Cutting blade for a robotic mower; three swing freely on each disc, and 300,000 a year go into new machines.
- Pivot: a shoulder screw, 6 mm across the shoulder, 78 mm from the disc's centre. Between the disc's underside and the screw's head there is 1 mm.
- The disc turns at 2,800 rpm in either direction. Its rim has a radius of 84 mm, and its underside is flat from 48 mm outward.
- The tip must sweep a radius of at least 100 mm. A guard begins at 107 mm.
- On hitting a stone the blade must be able to fold back under the disc.
- It cuts wet grass, lies in the rain, and is changed by the owner with one screw.

A blade that swings can be thin and light, and then a stone does little harm. I blank it from 0.6 mm stainless steel 420, which resists rain and hardens to about 50 HRC for a lasting edge. In the 1 mm gap it keeps 0.4 mm of play.

It is 35 mm long and 18 mm wide, with a 6.2 mm hole 9 mm from one end. The tip's corners sweep 104.4 mm, clear of the guard. Folded inward, the blade reaches in to 52 mm, still under the flat part of the disc.

Both long edges are ground at 20°, which makes bevels 1.65 mm wide. The disc can thus cut in either direction, and the blade lasts for two edges.

It weighs about 2.5 g. At 2,800 rpm it pulls on its pivot with 0.0025 × 0.087 × 293² = 19 N, enough to hold it straight out, and only about 5 MPa in the hole.

The part in build123d (millimetres):

```python
"""Blade. The common 35 x 18 razor blade of robot mowers."""

import math
from build123d import *

DRAFT = 1.5
BLADE, BLADE_EYE, BLADE_HOLE = (35, 18, 0.6), 9, 6.2


def lean(height, draft=DRAFT):
    return abs(height) * math.tan(math.radians(draft))


def post(at, root, tip, d, draft=1.0, cove=0.0, edge=0.0):
    """A round boss or cored hole, d across at its tip and wider toward its root. cove, edge: the radii at its root and round its tip."""
    place, height, r = Plane((*at, root), z_dir=(0, 0, tip - root)), abs(tip - root), d / 2 + lean(tip - root, draft)
    body = Solid.make_cone(r, d / 2, height, place) if draft else Solid.make_cylinder(r, height, place)
    if cove:
        start, end = (r + cove, 0, 0), (r - lean(cove, draft), 0, cove)
        side = Wire.make_polygon([end, (d / 2, 0, height), (0, 0, height), (0, 0, 0), start], close=False)
        body = place * Solid.revolve(Face(Wire([Edge.make_tangent_arc(end, Vector(r, 0, 0) - end, start), *side.edges()])), 360, Axis.Z)
    return body.fillet(edge, body.edges().sort_by(Axis(place.origin, place.z_dir))[-1:]) if edge else body


def hole(at, start, end, d):
    return post(at, start, end, d, 0)


BLADE_BEVEL = 20

length, width, t = BLADE
bevel = t / math.tan(math.radians(BLADE_BEVEL))
with BuildPart() as blade:
    with BuildSketch(Plane.YZ.offset(-BLADE_EYE)):
        Polygon((-width / 2, 0), (width / 2, 0), (width / 2 - bevel, t), (bevel - width / 2, t), align=None)
    extrude(amount=length)
    add(hole((0, 0), 0, t, BLADE_HOLE), mode=Mode.SUBTRACT)

result = blade.part
```
